- In a gait trainer for children, a carriage stands on two springs. Each pushes up through a load cell, and this bracket passes the force to the carriage plate.
- Datum: the axis of a 12 mm vertical rod that runs through bracket and cell and strays 1 mm any way; height zero is the cell's top face.
- Cell: 38 mm across, two M3 threads 15.5 mm either side of the axis, parallel to the plate.
- Plate: vertical face 21 mm ahead of the axis, two M6 threads 10 mm either side, at height 18. It ends at height 45.
- A ring buffer 24 mm across hangs on the rod with its underside at height 20. It must stop the carriage after a 12 mm rise.
- The block above the buffer reaches 10 mm ahead of the axis and comes down to height 13.
- Load 1,250 N, up or down. 200 a year.

The buffer fixes the first size. It hangs at 20 mm and must touch after 12, so the shelf's upper face lies at 8 and the shelf is 8 mm thick. The force acts 14 mm behind the leg: 1,250 x 14 on a section 40 x 8 mm gives 41 MPa, which is easy for 6061.

An upward push tries to lever the bracket off the plate about its top edge. I therefore run the leg up to height 43, 25 mm above the screws. They then share 1,250 x 21 / 25 = 1,050 N, or 1,460 when the push is down. The upward push bends the leg at its screw holes with 26 N m, to about 170 MPa against 275 at yield. A downward push bends it far less, because the lower edge then bears on the plate level with the shelf.

The leg is 7 mm thick, so its face is 14 mm ahead of the axis and the moving block passes 4 mm away. A screw head would stand in that gap, so both M6 holes are countersunk. The rod's hole is 16 mm, which leaves 2 mm all round for 1 mm of stray.

It is milled from solid. A bent plate would not keep the corner this tight and square.

The part in CadQuery (millimetres):

```python
"""Spring bracket. Its shelf stands on the load cell; the rod's axis is the z axis, ahead is -x, and the cell's top face, height zero in the brief, lies at z = 52."""

import cadquery as cq

LINEAR_H = 21  # from the rod's axis to the plate's face
TUBE = 40
HALF = TUBE / 2
YOKE_Z = (77, 97)
FLOAT, BUFFER = (-64, 12), (24, 5)  # the carriage floats on two springs between rubber buffers
DRAWBAR_D = 12
DRAWBAR_PLAY = 1
BRACKET_W, BRACKET_LEG, SHELF_T, BRACKET_BOLT = 40, 7, 8, (10, 70)
CELL_BOLT = 15.5
BUSH_SEAT = LINEAR_H
SHELF_Z = YOKE_Z[0] - BUFFER[1] - FLOAT[1]
CLEAR = {3: 3.4, 4: 4.5, 5: 5.5, 6: 6.6, 8: 9}
SUNK_HEAD = 2.24  # ISO 10642, times the thread


back, low = BRACKET_LEG - BUSH_SEAT, SHELF_Z - SHELF_T
top = YOKE_Z[1] - 2
bracket = (
    cq.Workplane("XZ")
    .polyline([(-BUSH_SEAT, low), (HALF, low), (HALF, SHELF_Z), (back, SHELF_Z), (back, top), (-BUSH_SEAT, top)])
    .close()
    .extrude(BRACKET_W / 2, both=True)
    .copyWorkplane(cq.Workplane("XY", origin=(0, 0, SHELF_Z)))
    .pushPoints([(0, 0)])
    .hole(DRAWBAR_D + 4 * DRAWBAR_PLAY)
    .pushPoints([(0, -CELL_BOLT), (0, CELL_BOLT)])
    .hole(CLEAR[3])
    .copyWorkplane(cq.Workplane("YZ", origin=(back, 0, 0)))
    .pushPoints([(-BRACKET_BOLT[0], BRACKET_BOLT[1]), BRACKET_BOLT])
    .cskHole(CLEAR[6], SUNK_HEAD * 6, 90)
)

result = bracket
```
